The front of a toy robot's white pelvis is a plain raised face, and it needs a silver accent in relief.

Datum: a point on the face, on its centre line; x to the side, y up, z forward.

- The face leans forward by 7° toward the top.
- It reaches from y = -12.6 to 14.1. Its half width is about 7 mm at the bottom, 15 mm at y = 6 and 11 mm at the top.
- Three holes of 2.5 mm run through its 1.6 mm wall, parallel to z, at (0, -4.5) and (±5.5, 5.5).
- A border of the white face must stay visible all round.
- The accent must stay on when picked at with a fingernail and after an 850 mm drop, and must have no sharp edge.
- 200,000 a year, for indoor use.

A separate moulding in silver ABS gives a clean colour edge without masking. It is a plate 1.2 mm thick, with two raised fields 0.7 mm higher for relief. Its sides slope by 15° and those of the fields by 30°, so nothing offers a fingernail a square edge.

The outline is 21.5 mm high and 24 mm wide at most. At least 1.5 mm of white stays visible round it.

Three 2.4 mm pegs enter the holes and are cemented. Three of them fix position and angle, so the panel cannot go on askew. They reach 2 mm behind the seat, through the whole wall.

The pegs follow the holes and not the leaning seat. The mould therefore opens along the pegs, and its parting face slopes by 7° with the seat.

The model, in build123d:

```python
"""Pelvis panel. The brief's datum lies at (0, 143, 23.4) here; the axes point the same way."""

import math
from build123d import *

DRAFT = 1.5
PEG_D = 2.4
GUARD_FACE, GUARD_LEAN = (143, 23.4), 7
GUARD_PANEL = [(0, 134), (5, 134), (7.5, 136.5), (7.5, 143), (12, 148.5), (9, 152.5), (6.5, 153), (5, 155.5), (0, 155.5)]
GUARD_PEGS = [(0, 138.5), (5.5, 148.5), (-5.5, 148.5)]


def slope(degrees):
    return math.tan(math.radians(degrees))


def both(half):
    """A whole outline from its right half."""
    return [(x, y) for x, y in half if x] + [p for p in half[-1:] if not p[0] and p[1] != half[-2][1]] + [(-x, y) for x, y in half[::-1] if x] + [p for p in half[:1] if not p[0] and p[1] != half[1][1]]


def rounded(points, blend, closed=True):
    """A wire through the points, each corner eased over blend to either side."""
    edges, eased = [], []
    for k, p in enumerate(points):
        ease = blend if closed or 0 < k < len(points) - 1 else 0
        eased.append([p + (q - p) * min(ease / (q - p).length, 0.42) for q in (points[k - 1], points[(k + 1) % len(points)])])
    for k, (a, b) in enumerate(eased):
        if (a - b).length > 1e-6:
            edges.append(Edge.make_bezier(a, points[k], b))
        edges.append(Edge.make_line(b, eased[(k + 1) % len(points)][0]))
    return Wire(edges)


def outward(points, k):
    """How corner k of an anticlockwise outline moves when its sides move out by 1."""
    a, b = (points[k] - points[k - 1]).normalized(), (points[(k + 1) % len(points)] - points[k]).normalized()
    return Vector(a.Y + b.Y, -a.X - b.X) / (1 + a.dot(b))


def prism(outline, z0, z1, draft=DRAFT, inset=0, blend=0):
    """An outline at z0, drawn to z1 and narrowing on the way by draft."""
    points = [Vector(p) for p in outline]
    if sum(p.cross(q).Z for p, q in zip(points, points[1:] + points[:1])) < 0:
        points.reverse()
    levels = (z0, inset), (z1, inset + abs(z1 - z0) * slope(draft))
    return Solid.make_loft([rounded([p - outward(points, k) * shrink + Vector(0, 0, z) for k, p in enumerate(points)], blend) for z, shrink in levels], ruled=True)


def post(at, d, z0, z1, draft=0):
    """A round post or hole, d across at z0, widening by draft toward z1."""
    seat, high = Plane((at[0], at[1], z0), x_dir=(0.6, 0.8, 0), z_dir=(0, 0, z1 - z0)), abs(z1 - z0)
    return Solid.make_cone(d / 2, d / 2 + high * slope(draft), high, seat) if draft else Solid.make_cylinder(d / 2, high, seat)


def guard_seat():
    return Pos(0, *GUARD_FACE) * Rot(GUARD_LEAN, 0, 0) * Pos(0, -GUARD_FACE[0])


seat = lambda at: GUARD_FACE[1] + (at[1] - GUARD_FACE[0]) * slope(GUARD_LEAN)
with BuildPart() as plate:
    with Locations(guard_seat()):
        add(prism(both(GUARD_PANEL), 0, 1.2, GUARD_LEAN + 8))
        add(prism(both([(0, 143.6), (7.2, 143.6), (11.2, 148.5), (8.6, 151.9), (5.6, 151.9), (4, 149.8), (0, 149.8)]), 1.2, 1.9, 30))
        add(prism(both([(0, 150.6), (3.6, 150.6), (5.4, 153), (4.6, 154.9), (0, 154.9)]), 1.2, 1.9, 30))
    add([post(p, PEG_D, seat(p) - 2, seat(p) + 0.5) for p in GUARD_PEGS])

result = plate.part
```
